A motor's rotor is balanced at both ends by taking metal away. Its magnets and core mustn't be cut, so each end gets a piece made for that.

- Shaft seat 30.05 mm across. At the front, 5 mm is free between a 33 mm shaft collar and the core.
- The core is 67 mm across. Magnets lie on it from 67 to 74 mm and end 0.3 mm short of the core's face.
- Nothing may stand out beyond 74 mm, as the stator's bore is 76 mm.
- Correction of up to 100 g mm at each end.
- It may not draw flux from the magnets, or move on the shaft at 2500 rpm.
- 12,000 a year, two in each motor.

Because the ring lies only 0.3 mm from the magnets' ends, ordinary steel would short-circuit part of their flux. Stainless 303 is practically non-magnetic, dense enough to balance with, and turns and drills well.

The ring fills the 5 mm gap and is 72 mm across, which puts metal far out where a gram counts most and stays inside the 74 mm limit. One hole of 6 mm at 30 mm radius, drilled 4 mm deep to the tip of an ordinary 118 degree drill, removes 0.63 g, or 19 g mm. Seven side by side, 1 mm apart, give over 115 g mm. The tip must go no deeper, as the core lies only 1 mm beyond it.

The 30 mm bore is 0.05 mm under the seat, so a press fit holds it without screws. All edges have 0.5 mm chamfers; those in the bore lead it onto the shaft from either side, so it can't be fitted the wrong way round. It is turned from hollow bar and parted off, which wastes little of the middle.

CAD program (OpenSCAD, mm):

```openscad
// Balance ring.

$fn = 180;

LEAD_IN = 0.5;
CORE_BORE = 30;
BALANCE_D = 72;
BALANCE_T = 5;

// Revolves a section of (radius, z) about z.
module turned(points) {
    rotate_extrude() polygon(points);
}

a = CORE_BORE / 2;
b = BALANCE_D / 2;
lead = LEAD_IN;

turned([
    [a + lead, 0],
    [b - lead, 0],
    [b, lead],
    [b, BALANCE_T - lead],
    [b - lead, BALANCE_T],
    [a + lead, BALANCE_T],
    [a, BALANCE_T - lead],
    [a, lead]
]);
```
